One stands at each side of a slide-in battery in a mobile robot, and keeps it in place sideways and upward.
- Datum: the robot's centre, on the upper face of its bottom plate.
- Battery: 6 kg, sides at x ±95, from y −155 to 55, underside 50 mm and top 158 mm above the plate. It needs 1 mm of play at each side.
- A 4 mm foam pad, 16 × 60, presses on its top, centred at x ±78, y −38, and should be squeezed by 0.5 mm.
- Plate threads: M4 at x ±112, y −83, −38 and 7.
- A strap behind the battery is screwed on from outside with M3 at y −88, 68 and 82 mm up.
- A deck lies 166 mm above the plate; wheel axles move up and down beyond x ±126.
- If the robot falls over, one guard bears the whole battery.
- 4,000 a year.

One bent strip does all three jobs, so I laser-cut it from 3 mm DC01, fold it to a Z and zinc-plate it. The web stands 1 mm from the battery. The foot turns outward to x = 121.5, where a screwdriver reaches it beside the battery and the axles still pass. The top flange turns inward over the pad, with its underside 161.5 mm up: 3.5 mm of room for a 4 mm pad.

With the robot on its side, 59 N acts about 104 mm from the foot. Over 116 mm of length that is 59 × 104 / 174 mm³ = 35 MPa, well within this steel for a battery at rest. The landing itself is harder. At four times the battery's weight the web reaches 140 MPa, where DC01 may start to yield. It then bends rather than breaks, so check both guards after a fall and replace a bent one.

The strap needs two M3 threads at one end only. I put the same pair at both ends, 50 mm from the middle, so one piece turned half round serves the other side, and there are no left and right guards to mix up. The thread depth equals the 3 mm sheet.

The model, in build123d:

```python
"""Battery guard. One on each side of the pack; its top flange holds the pack down through a foam pad faced with slip film.

Here x runs from the robot's centre, y from the guard's middle (y -38 on the robot), and z from the floor, 40 mm below the bottom plate's upper face.
"""

from build123d import *

HEAVY_T = 3
PLATE_T = 4
BRIDGE_T = 5
FLOOR_Z = 36
FLOOR_TOP = FLOOR_Z + PLATE_T
CASTER_H = 82
BATTERY = (190, 210, 108)
BATTERY_PLAY = 1
BRIDGE_TOP = CASTER_H + BRIDGE_T
BATTERY_Z = BRIDGE_TOP + 3
GUARD_X, GUARD_Y, GUARD_L = BATTERY[0] / 2 + BATTERY_PLAY + HEAVY_T, -38, 116
GUARD_SCREWS = [(GUARD_X + 13, y) for y in (-45, 0, 45)]
PAD_ROOM = 3.5
RETAINER_Y = -88
RETAINER_Z = 115
RETAINER_PITCH = 14
GUARD_TOP = BATTERY_Z + BATTERY[2] + PAD_ROOM + HEAVY_T
CLEAR = {3: 3.4, 4: 4.5, 5: 5.5, 6: 6.6}  # ISO 273 clearance holes


def grid(dx, dy, at=(0, 0)):
    return [(at[0] + i * dx / 2, at[1] + j * dy / 2) for i in (1, -1) for j in (1, -1)]


def corner(sketch, *points):
    return [sketch.vertices().sort_by_distance((*p, 0))[0] for p in points]


def bent_section(plane, t, *points):
    """The section of a sheet t thick along that centre line, bent with an inside radius of t."""
    line = [Vector(p) for p in points]
    ways = [(b - a).normalized() for a, b in zip(line, line[1:])]
    turns = list(zip([ways[0], *ways], [*ways, ways[-1]]))
    mitres = [Vector(-(a + b).Y, (a + b).X) * (t / 2 / (1 + a.dot(b))) for a, b in turns]
    left, right = ([tuple(p + m * side)[:2] for p, m in zip(line, mitres)] for side in (1, -1))
    with BuildSketch(plane) as sketch:
        Polygon(*right, *left[::-1], align=None)
        for k, (a, b) in enumerate(turns[1:-1], 1):
            inside, outside = (left, right) if a.cross(b).Z > 0 else (right, left)
            fillet(corner(sketch, inside[k]), t)
            fillet(corner(sketch, outside[k]), 2 * t)
    return sketch.sketch


def holes(plane, d, points, depth=PLATE_T):
    with Locations(*[plane.location * Pos(*p) for p in points]):
        Hole(d / 2, depth)


def level(z):
    return Plane.XY.offset(z)


web, foot, top = GUARD_X - HEAVY_T / 2, FLOOR_TOP + HEAVY_T / 2, GUARD_TOP - HEAVY_T / 2
with BuildPart() as part:
    extrude(bent_section(Plane.XZ, HEAVY_T, (web + 24, foot), (web, foot), (web, top), (web - 35, top)), GUARD_L / 2, both=True)
    holes(level(foot), CLEAR[4], GUARD_SCREWS)
    holes(Plane.YZ.offset(web), 3, grid(2 * (GUARD_Y - RETAINER_Y), RETAINER_PITCH, (0, RETAINER_Z)))

result = part.part
```
